As the front end of a greased 25 mm gearbox, this part sits against a bracket and holds the output bush and two gear pins; all depths run back from its mounting face, with x level and y up from the output axis. Two M3 screws at x = ±8.5 mm reach 5 mm in; the bush has a 7.03 mm seat and a 9 mm flange 1.5 mm thick, whose rear face lies at 8.5 mm and must stand 0.3 mm proud; the pins, 2.02 mm at their seats, lie at x = 6, y = ±3.2 mm, and the gears on them start at 8.2 mm. A sleeve of 25 mm outside and 24 mm bore starts at 4 mm, two M2 countersunk screws at 9 mm radius, 82° from x, pull the gearbox together, the wheel puts 25 N on the bush 25.5 mm ahead of the face, and 6,000 are needed a year.

Bosses of several heights on a small disc, 6,000 times a year, suit die-cast zinc. The holes are then machined in one set-up, because the places of bush and pins set the gears' centre distances.

The disc is 4 mm thick. A 1 mm spigot, 23.8 mm across, centres the sleeve. Behind the disc a 12 mm boss gives the bush 7 mm of seat, and 4 mm bosses run back to 8.2 mm, so each pin is gripped over that length and the gears have a face to run against. The boss ends in a 9.3 mm recess, 1.2 mm deep, which leaves the bush's flange 0.3 mm proud.

Lands behind the M3 holes bring their thread to 5 mm. The M2 holes are countersunk, since the face must lie flat on the bracket. The bosses have 1.5° of draft.

The model, in CadQuery:

```python
"""Front plate."""

from math import asin, cos, degrees, radians, sin, tan
import cadquery as cq

SHEET = 3
PLATE_L = 150
FACE_Y = PLATE_L / 2 - SHEET
BOX_D, FRONT_T, SLEEVE_L, REAR_T = 25, 4, 12.5, 6.5
SEAM, DRAFT = 0.2, 1
FACE_PITCH, BOSS_D, BOSS_H = 17, 7, 2.5
SPIGOT_D = 23.8
SPIGOT_H = 1
RING_R = 10.8
REAR_FLOOR = 2
CORE_DRAFT = 1.5
ROOT_R = 0.35
STUD_D = 4
STUD_H = 1.2
FACE_BOSS_D = 5.6
CENTRE_BOSS_D = 12
TIE_R = 9
TIE_ANGLE = 82
TIE_CLEAR = 2.2
TIE_SINK = 4.7
PIN_BORE = 2
BUSH_L = 11
BUSH_FLANGE_T = 1.5
BUSH_RECESS = 9.3
BUSH_PROUD = 0.3  # the flange stands over the casting, and alone takes the wheel's pull
LEAD_IN = 0.3
REAR_Y = FACE_Y - FRONT_T - SLEEVE_L - REAR_T
BUSH_Y = FACE_Y + BOSS_H - BUSH_L
ROOM_Y = REAR_Y + REAR_FLOOR + STUD_H
ROOM_L = BUSH_Y + BUSH_PROUD - ROOM_Y
PIN_SEAT_L = FACE_Y - ROOM_Y - ROOM_L
MODULE = 0.4
Z_MOTOR = 12
Z_WHEEL = 22
Z_PINION = 10
PIN_R = MODULE * (Z_MOTOR + Z_WHEEL) / 2
PIN_ANGLE = degrees(asin(MODULE * (Z_PINION + Z_WHEEL) / 4 / PIN_R))


def polar(r, angle):
    return r * cos(radians(angle)), r * sin(radians(angle))


def pair(r, angle):
    return [polar(r, angle), polar(r, angle + 180)]


PIN_A, PIN_B = polar(PIN_R, PIN_ANGLE), polar(PIN_R, -PIN_ANGLE)
FACE_HOLES = pair(FACE_PITCH / 2, 0)
TIES = pair(TIE_R, TIE_ANGLE)


def section(points):
    """A half section (radius, height), to be revolved about z."""
    return cq.Workplane("XZ").polyline(points).close()


def cast_front_plate(core_d):
    """The casting: its face is z = 0, the gear room lies below."""
    r, depth, rise = BOX_D / 2, FRONT_T + SPIGOT_H, PIN_SEAT_L - FRONT_T
    lean = tan(radians(CORE_DRAFT))
    casting = section([
        (0, 0),
        (r - 2 * SEAM, 0),
        (r - FRONT_T * tan(radians(DRAFT)), -2 * SEAM),
        (r, SEAM - FRONT_T),
        (r - SEAM, -FRONT_T),
        (0, -FRONT_T),
    ]).revolve(360, (0, 0, 0), (0, 1, 0))
    ring = section([
        (RING_R, -FRONT_T),
        (SPIGOT_D / 2, -FRONT_T),
        (SPIGOT_D / 2, LEAD_IN - depth),
        (SPIGOT_D / 2 - LEAD_IN, -depth),
        (RING_R, -depth),
    ]).revolve(360, (0, 0, 0), (0, 1, 0))
    casting = casting.union(ring)

    # lands for the screws
    lands = (
        cq.Sketch()
        .rect(2 * RING_R, FACE_BOSS_D)
        .rect(2 * RING_R + LEAD_IN, STUD_D, angle=TIE_ANGLE)
        .clean()
    )
    casting = casting.union(
        cq.Workplane("XY", origin=(0, 0, -FRONT_T)).placeSketch(lands).extrude(-SPIGOT_H)
    )

    # bosses of the bush and the pins
    for (x, y), d in (((0, 0), CENTRE_BOSS_D), (PIN_A, STUD_D), (PIN_B, STUD_D)):
        boss = cq.Solid.makeCone(d / 2, d / 2 + rise * lean, rise, cq.Vector(x, y, -PIN_SEAT_L))
        casting = casting.union(cq.Workplane(obj=boss))
    casting = (
        casting.edges("%CIRCLE")
        .filter(lambda edge: -depth - 1e-4 < edge.Center().z < -FRONT_T + 1e-4
                and edge.radius() < CENTRE_BOSS_D * 0.6)
        .fillet(ROOT_R)
    )

    floor = BUSH_FLANGE_T - BUSH_PROUD - PIN_SEAT_L
    core = section([
        (0, 0),
        (core_d / 2, 0),
        (core_d / 2 - floor * lean, floor),
        (BUSH_RECESS / 2, floor),
        (BUSH_RECESS / 2 + 0.1, -PIN_SEAT_L),
        (0, -PIN_SEAT_L),
    ]).revolve(360, (0, 0, 0), (0, 1, 0))
    return casting.cut(core)


plate = (
    cast_front_plate(BOSS_D - 1)
    .copyWorkplane(cq.Workplane("XY"))
    .pushPoints([(0, 0)])
    .hole(BOSS_D)
    .pushPoints(FACE_HOLES)
    .hole(3)  # M3
    .pushPoints([PIN_A, PIN_B])
    .cskHole(PIN_BORE, PIN_BORE + 2 * LEAD_IN, 90)
    .pushPoints(TIES)
    .cskHole(TIE_CLEAR, TIE_SINK, 90)
)

result = plate
```
